Four small drives in each robot turn the forearms and hands. Each needs the driving gear of its last stage, so twenty a year.

It sits on an unhardened 5 mm dowel (m6) that serves as the shaft. The shaft's end bearing is a 685 (5 × 11 × 5) whose inner ring is 6.9 mm across. Take that bearing's inner face as the datum: the housing around it lies in the same plane and stands still. The driven gear has 60 teeth of module 0.7, 20 degrees, from 1 to 6 mm above the datum. Its axis is 27.3 mm away.

The driven gear passes up to 5.5 N m, in both directions, with frequent reversals. Grease is applied once. There is no room for a key or a set screw.

The centre distance leaves 2 × 27.3/0.7 − 60 = 18 teeth, a 14 mm tip circle. At 5.5 N m the tooth force is 5.5/0.021 = 262 N. Over 5 mm of face that is 262/(5 × 0.7 × 0.31) = 241 MPa at the root. With reversals, this calls for case-hardened teeth, so the steel is 16MnCr5: turned, hobbed, hardened, and its bore ground.

The pinion has to drive through a press fit. The bore is 4.98 mm, at least 0.02 mm under the dowel. That gives about 330 MPa of pressure, which holds 0.12 × 330 × π × 5 × 5.4 × 2.5 = 8.4 N m. The load is 262 N × 6.3 mm = 1.65 N m. Some 2.9 mm of steel remains between bore and tooth root.

It is 6 mm long in all. A hub 0.4 mm high and 6.9 mm across rests on the bearing's inner ring only, so the teeth run clear of the outer ring and housing. The teeth then cover the driven gear's full width.

The model, in build123d:

```python
"""Twist pinion."""

import math
from build123d import *

B685 = (5, 11, 5, 6.9)
LEAD_IN = 0.5
MODULE = 0.7
PINION_TEETH = 18
BACKLASH = 0.05
GEAR_T = 5
LAY_D = 5


def turned(profile):
    """Revolves (r, z) corners about z; a third number is the radius of the arc that leads to that corner."""
    with BuildSketch(Plane.XZ) as half:
        with BuildLine():
            for a, b in zip(profile, [*profile[1:], profile[0]]):
                RadiusArc(a[:2], b[:2], b[2]) if len(b) > 2 else Line(a[:2], b[:2])
        make_face()
    revolve(half.sketch, Axis.Z)


def involute(teeth):
    """A 20 degree spur gear's outline, with a gap on +x."""
    pitch_r, pressure = MODULE * teeth / 2, math.radians(20)
    base, root, tip = pitch_r * math.cos(pressure), pitch_r - 1.25 * MODULE, pitch_r + MODULE
    roll = lambda r: math.tan(t := math.acos(min(base / r, 1))) - t
    half = lambda r: (math.pi * MODULE / 2 - BACKLASH) / (2 * pitch_r) + roll(pitch_r) - roll(r)
    spot = lambda r, k, side: (r * math.cos(a := 2 * math.pi * (k + 0.5) / teeth + side * half(r)), r * math.sin(a))
    edges = []
    for k in range(teeth):
        edges += [Edge.make_three_point_arc(*(spot(r, k, side) for r in (root, pitch_r, tip))) for side in (-1, 1)]
        edges += [Edge.make_line(spot(tip, k, -1), spot(tip, k, 1)), Edge.make_line(spot(root, k, 1), spot(root, k + 1, -1))]
    return Face(Wire(edges))


PRESSED = LAY_D - 0.02
PINION_T, PINION_HUB, PINION_TIP = GEAR_T + 1, 0.4, MODULE * (PINION_TEETH + 2) / 2  # its hub lies on the bearing, which is pressed flush with the lay shaft's end
PINION_BLANK = [(PRESSED / 2 + 0.3, 0), (B685[3] / 2, 0), (B685[3] / 2, PINION_HUB), (PINION_TIP - LEAD_IN, PINION_HUB), (PINION_TIP, PINION_HUB + LEAD_IN), (PINION_TIP, PINION_T),
                (PRESSED / 2 + 0.3, PINION_T), (PRESSED / 2, PINION_T - 0.3), (PRESSED / 2, 0.3)]

with BuildPart() as pinion:
    turned(PINION_BLANK)
    extrude(involute(PINION_TEETH), amount=PINION_T, dir=(0, 0, 1), mode=Mode.INTERSECT)

result = pinion.part
```
